Beside a slider on a bench, a cable chain's lower run needs something to lie on. Measure x to the right from the slider's centre, y to the rear from its front end, z up from the bench.

The chain is 48 mm wide, centred on x -61, with its sole at z 66.5. Its end takes M6 screws at (-72, 142) and (-50, 156), and the run lies down as far as y 411. Below it a motor housing fills x -88 to -32 up to z 46.5, from y 290 rearward. Moving parts come as near as x -25.5. The bench has M5 threads at x -105, y 166, 283 and 400.

The same part holds a cable socket facing left at y 232, z 44 (thread M15 x 1, flats 13.5 apart, above and below), and an M4 earth point at y 277, z 13. Allow for a 100 N hand on the chain's end. Keep it light; 200 a year, indoors.

The motor housing leaves no room for a foot under the shelf, so the section is a Z: foot outward, web at x -92, shelf inward over the housing. One laser-cut sheet with two bends gives that. It is 2.5 mm steel bent to a 2 mm inside radius, so the order must name the cold-forming grade, S355MC.

The shelf runs from y 132 to 430 and stops at x -33.5, 8 mm short of the moving parts. A hand at the chain's inner edge gives 100 N x 60 mm = 6 N m. If a single foot tab takes it, about 30 mm of foot works and sees 190 MPa, against 355 MPa yield. The web is weakest in front of its first window, where a strip only 14 mm wide is left: it also sees 190 MPa if it takes half the load, but would yield if it took all, so this end needs a load test.

The foot is narrow, with three tabs only where the bolts are. Three windows in the web save 0.14 kg. The socket's hole has the same two flats, so it can't turn. The M6 and M4 holes are sized for clinch nuts, as the sheet is too thin to tap.

The part in CadQuery (millimetres):

```python
"""Chain stand."""

import cadquery as cq

CLEAR = {2: 2.4, 2.5: 2.9, 3: 3.4, 4: 4.5, 5: 5.5, 6: 6.6}
CLINCH = {4: (5.4, 7.9, 2), 6: (8.7, 11, 4)}  # shank, body, height
END_SCREWS = ((-11, -32), (11, -18))
X_CHAIN_AT = (-61, 174)
STAND_THICK, STAND_BEND, STAND_Y, STAND_WEB, STAND_EDGE, STAND_TOP = 2.5, 2, (132, 430), -92, -33.5, 66.5
STAND_FOOT, STAND_TAB, STAND_TAB_WIDTH, STAND_HOLE_X = -101, -111, 16, -105
STAND_TAB_YS = (166, 283, 400)
WINDOW_YS, WINDOW_Z, WINDOW_RADIUS = ((146, 192), (290, 349), (361, 420)), (10, 54), 3
SOCKET_SPOT, EARTH_SPOT = (232, 44), (277, 13)
SOCKET_THREAD = 15
SOCKET_FLATS = 13.5
SOCKET_PLAY = 0.3


def zed(web, low, high, foot, top, thick, bend):
    """Section of a Z of sheet, in (x, z). The upper flange leaves the web's face at x = web and ends at x = top."""
    back, outer = web - thick, bend + thick
    return (
        cq.Workplane("XZ", origin=(0, STAND_Y[1], 0))
        .moveTo(foot, low)
        .lineTo(web - outer, low)
        .tangentArcPoint((outer, outer), relative=True)
        .lineTo(web, high - outer)
        .tangentArcPoint((bend, bend), relative=True)
        .lineTo(top, high - thick)
        .lineTo(top, high)
        .lineTo(back + outer, high)
        .tangentArcPoint((-outer, -outer), relative=True)
        .lineTo(back, low + outer)
        .tangentArcPoint((-bend, -bend), relative=True)
        .lineTo(foot, low + thick)
        .close()
    )


def end_screw_spots():
    return [(X_CHAIN_AT[0] + x, X_CHAIN_AT[1] + y) for x, y in END_SCREWS]


def stand_top_edge():
    return [(STAND_EDGE, y) for y in STAND_Y]


def stand_foot_edge():
    """The foot's outer edge with its three tabs, from rear to front."""
    corners = [(STAND_FOOT, STAND_Y[1])]
    for y in reversed(STAND_TAB_YS):
        half, flare = STAND_TAB_WIDTH / 2, 4
        corners += [(STAND_FOOT, y + half + flare), (STAND_TAB, y + half), (STAND_TAB, y - half), (STAND_FOOT, y - half - flare)]
    return corners + [(STAND_FOOT, STAND_Y[0])]


def socket_section(play=0):
    """The cable socket's thread, with the two flats that keep it from turning."""
    return (
        cq.Sketch()
        .circle((SOCKET_THREAD + play) / 2)
        .rect(2 * SOCKET_THREAD, SOCKET_FLATS + play, mode="i")
    )


def web_plane(spot):
    """Workplane on the web's face, centred on spot (y, z)."""
    return cq.Workplane("YZ", origin=(STAND_WEB, *spot))


plan = (
    cq.Workplane("XY")
    .polyline([*stand_top_edge(), *stand_foot_edge()])
    .close()
    .extrude(STAND_TOP)
    .edges("|Z").edges("not >X").fillet(2)
    .edges("|Z").edges(">X").fillet(4)
)
tab_holes = (
    cq.Workplane("XY")
    .pushPoints([(STAND_HOLE_X, y) for y in STAND_TAB_YS])
    .circle(CLEAR[5] / 2)
    .extrude(STAND_TOP)
)
end_screw_holes = (
    cq.Workplane("XY")
    .pushPoints(end_screw_spots())
    .circle(CLINCH[6][0] / 2)
    .extrude(STAND_TOP)
)

stand = (
    zed(STAND_WEB, 0, STAND_TOP, STAND_TAB, STAND_EDGE, STAND_THICK, STAND_BEND)
    .extrude(STAND_Y[1] - STAND_Y[0])
    .intersect(plan)
    .cut(tab_holes)
    .cut(end_screw_holes)
)

# Windows, socket hole and earth point
for y0, y1 in WINDOW_YS:
    z0, z1 = WINDOW_Z
    window = (
        web_plane(((y0 + y1) / 2, (z0 + z1) / 2))
        .rect(y1 - y0, z1 - z0)
        .extrude(-STAND_THICK)
        .edges("|X")
        .fillet(WINDOW_RADIUS)
    )
    stand = stand.cut(window)
stand = stand.cut(web_plane(SOCKET_SPOT).placeSketch(socket_section(SOCKET_PLAY)).extrude(-STAND_THICK))
stand = stand.cut(web_plane(EARTH_SPOT).circle(CLINCH[4][0] / 2).extrude(-STAND_THICK))

result = stand
```
